Each end of a submersible camera is closed by a cap on a clear tube, 140 mm outside and 127 mm inside, which seals on a 121 x 2 mm O-ring and bears on a flat seat ring; 400 caps are needed a year. With that seat as datum, an 8 mm shaft turns on the axis in two 8 x 1.5 mm O-rings and an outer plastic bush, 10 mm across and 6.5 mm long under a 15 x 1 mm flange, while a 24 mm wiper hub turns from 11.5 mm outward with its arm at 18.5 mm, and camera and lamps inside sweep from 17 mm radius out to 59.5 mm at 9 mm inboard and 54 mm at 4 mm. Sea water presses on the outside with 31 bar, nothing may cross the tube to hold the cap, and a puller with two M4 screws 80 mm apart must draw it off.

The water puts 3.1 MPa × π × 70² = 48 kN on the cap and presses it home, so it needs only a plug fit and no screws; on deck the wiper hub keeps it from coming off. I turn it from 316 bar, which needs no coating in sea water but can corrode in crevices, so the seal grooves are checked at each overhaul.

The inside is dished to let the lamps pass. The plate left is 12.5 mm thick near the middle and about 9 mm near the rim. As a flat plate held at 65 mm radius it would see about 1.24 × 3.1 × 65² / 12.5² = 104 MPa, half of the steel's yield. Beside the boss, where the hub's recess cuts in, I estimate 126 MPa, still to be tested. A 3 mm chamfer at the dish's mouth gives the lamps their last clearance.

A 26 mm boss stays in the middle, long enough for both shaft O-rings in grooves 4 mm apart. The bush presses in from outside, at the floor of a 25 mm recess that also takes the wiper hub's inner end.

The domed face has an 8 mm rounded edge that sheds netting. The puller's threads are blind, 5 mm deep, so they open no path for water.

The model, in CadQuery:

```python
"""End cap."""

import math
import cadquery as cq

PITCH = {2: 0.4, 2.5: 0.45, 3: 0.5, 4: 0.7, 5: 0.8}  # ISO metric coarse
LEAD_IN = 0.5
BREAK = 0.3
WINDOW_D = 140
WINDOW_BORE = 127
SPIGOT_D, SPIGOT_L, SPIGOT_CROWN_R = WINDOW_BORE - 0.3, 8.5, 60  # the land beyond the groove is crowned as the window bows
GROOVE_W = 2.7
GROOVE_DEPTH = 1.5
GROOVE_AT = 2.8
WINDOW_GROOVE_D = WINDOW_BORE - 2 * GROOVE_DEPTH
CAP_RIM, CAP_EDGE_R, CAP_H, CAP_CROWN_D = 8, 8, 14.5, 36
CAP_DISH, CAP_DISH_D, CAP_DISH_R, CAP_DISH_LEAD, CAP_BOSS_D = 2, 116, 3, 3, 26  # 126 MPa at the boss at 31 bar; the upper lamp sweeps under the chamfer
CAP_RECESS, CAP_RECESS_D = 10, 25
PULLER_HOLES, PULLER_THREAD = 80, 5  # two blind M4 for a puller's bar, whose middle screw bears on the shaft's end
BUSH_D = 10
BUSH_L = 7.5
BUSH_FLANGE_T = 1
SHAFT_GROOVE_D = 10.5
SHAFT_GROOVE_W = 2
SHAFT_GROOVES = (-3.5, 0.5)
SHAFT_SEAL_PLAY = 0.2
ARM_BORE = 8


def rod(d, z0, z1):
    return cq.Workplane("XY", origin=(0, 0, z0)).circle(d / 2).extrude(z1 - z0)


def tapped(m, depth, z, top):
    """A blind thread down from z, drilled three pitches deeper and open up to top."""
    return rod(m, z - depth, top).union(rod(m - PITCH[m], z - depth - 3 * PITCH[m], z))


def rims(body, *circles):
    """The round edges about the z axis, each given as (diameter, height)."""
    return body.edges("%CIRCLE").filter(
        lambda e: any(
            abs(e.radius() - d / 2) < 1e-3 and (e.arcCenter() - cq.Vector(0, 0, z)).Length < 1e-3
            for d, z in circles
        )
    )


LAND_L = SPIGOT_L - BREAK - GROOVE_AT - GROOVE_W
CROWN_END_R = SPIGOT_D / 2 - LAND_L**2 / (2 * SPIGOT_CROWN_R)
CROWN_MID_R = SPIGOT_D / 2 - (LAND_L / 2) ** 2 / (2 * SPIGOT_CROWN_R)
SHAFT_SEAL_BORE, BUSH_FLOOR = ARM_BORE + SHAFT_SEAL_PLAY, CAP_RECESS - BUSH_L + BUSH_FLANGE_T - LEAD_IN
CAP_DOME_R = (((WINDOW_D - CAP_CROWN_D) / 2) ** 2 + (CAP_H - CAP_RIM) ** 2) / (2 * (CAP_H - CAP_RIM))
PULLER_Z = CAP_H - CAP_DOME_R + math.sqrt(CAP_DOME_R**2 - ((PULLER_HOLES - CAP_CROWN_D) / 2) ** 2)

# the rounded rim runs tangent from the side into the dome
dome_x, dome_z = CAP_CROWN_D / 2, CAP_H - CAP_DOME_R
round_dx = WINDOW_D / 2 - CAP_EDGE_R - dome_x
round_dz = math.sqrt((CAP_DOME_R - CAP_EDGE_R) ** 2 - round_dx**2)
reach = CAP_DOME_R / (CAP_DOME_R - CAP_EDGE_R)
rim_top = (dome_x + round_dx * reach, dome_z + round_dz * reach)

cap = (
    cq.Workplane("XZ")
    .moveTo(0, CAP_H)
    .lineTo(0, -SPIGOT_L)
    .lineTo(CAP_BOSS_D / 2, -SPIGOT_L)
    .lineTo(CAP_BOSS_D / 2, CAP_DISH)  # the dish round the seal boss
    .lineTo(CAP_DISH_D / 2, CAP_DISH)
    .lineTo(CAP_DISH_D / 2, -SPIGOT_L)
    .lineTo(CROWN_END_R - BREAK, -SPIGOT_L)
    .lineTo(CROWN_END_R, -SPIGOT_L + BREAK)
    .threePointArc(
        (CROWN_MID_R, -GROOVE_AT - GROOVE_W - LAND_L / 2),
        (SPIGOT_D / 2, -GROOVE_AT - GROOVE_W),
    )
    .lineTo(WINDOW_GROOVE_D / 2, -GROOVE_AT - GROOVE_W)
    .lineTo(WINDOW_GROOVE_D / 2, -GROOVE_AT)
    .lineTo(SPIGOT_D / 2, -GROOVE_AT)
    .lineTo(SPIGOT_D / 2, 0)
    .lineTo(WINDOW_D / 2, 0)
    .lineTo(WINDOW_D / 2, dome_z + round_dz)
    .tangentArcPoint(rim_top, relative=False)
    .threePointArc((PULLER_HOLES / 2, PULLER_Z), (CAP_CROWN_D / 2, CAP_H))
    .close()
    .revolve(360, (0, 0, 0), (0, 1, 0))
)
cap = rims(cap, (CAP_BOSS_D, CAP_DISH), (CAP_DISH_D, CAP_DISH)).fillet(CAP_DISH_R)
cap = rims(cap, (CAP_DISH_D, -SPIGOT_L)).chamfer(CAP_DISH_LEAD)

cap = (
    cap.cut(rod(CAP_RECESS_D, CAP_RECESS, CAP_H))
    .cut(rod(BUSH_D, BUSH_FLOOR, CAP_RECESS))
    .cut(rod(SHAFT_SEAL_BORE, -SPIGOT_L, CAP_RECESS))
)
cap = rims(cap, (CAP_RECESS_D, CAP_H), (BUSH_D, CAP_RECESS), (SHAFT_SEAL_BORE, -SPIGOT_L)).chamfer(LEAD_IN)
for z in SHAFT_GROOVES:
    cap = cap.cut(rod(SHAFT_GROOVE_D, z - SHAFT_GROOVE_W / 2, z + SHAFT_GROOVE_W / 2))

puller_hole = tapped(4, PULLER_THREAD, PULLER_Z, CAP_H)
for x in (-PULLER_HOLES / 2, PULLER_HOLES / 2):
    cap = cap.cut(puller_hole.translate((x, 0, 0)))

result = cap
```
